Inside the rubber wiper seal of a linear ball bush, a stiffener keeps the snap-in rim in shape. The seal's inner face is the datum. The seal sits in a 24.7 mm bore, and rubber must cover the stiffener's outer edge and outward face, up to the seal's face at 1.0 mm. The snap rim starts 0.3 mm from the datum, and the flexible lip begins inside 18.3 mm diameter. On the inward side a steel stop ring of 21.7 mm bore lies against the datum, and a moving cage collar, 20.5 mm across, comes within 0.01 mm of it. Pushing the seal home takes an estimated 20 N. The space holds grease, between −20 and +80 °C. Production takes 400,000 a year, two for each bush.

A flat ring is enough to stiffen the rubber, and at 400,000 a year it is pierced and blanked from DC01 strip. Phosphating gives the rubber a surface to bond to.

The outside is 24.3 mm, which leaves 0.2 mm of rubber between the steel and the 24.7 mm bore. The steel thus supports the rim almost to the wall.

The 21 mm bore clears the 20.5 mm collar by 0.25 mm a side, so the two cannot touch even if the collar passes the datum. It is also smaller than the stop ring's bore, so the washer can rest on that ring. The lip, well inside it, stays free to flex.

The thickness is 0.3 mm. It ends where the snap rim starts and leaves 0.7 mm for rubber above. The ring is 1.65 mm wide, over five thicknesses, which is easy to blank.

CAD program (build123d, mm):

```python
"""Seal washer."""

from build123d import *

WASHER_D, WASHER_BORE, WASHER_T = 24.3, 21, 0.3  # backs the rim almost to the mouth

with BuildPart() as washer:
    with BuildSketch():
        Circle(WASHER_D / 2)
        Circle(WASHER_BORE / 2, mode=Mode.SUBTRACT)
    extrude(amount=WASHER_T)

result = washer.part
```
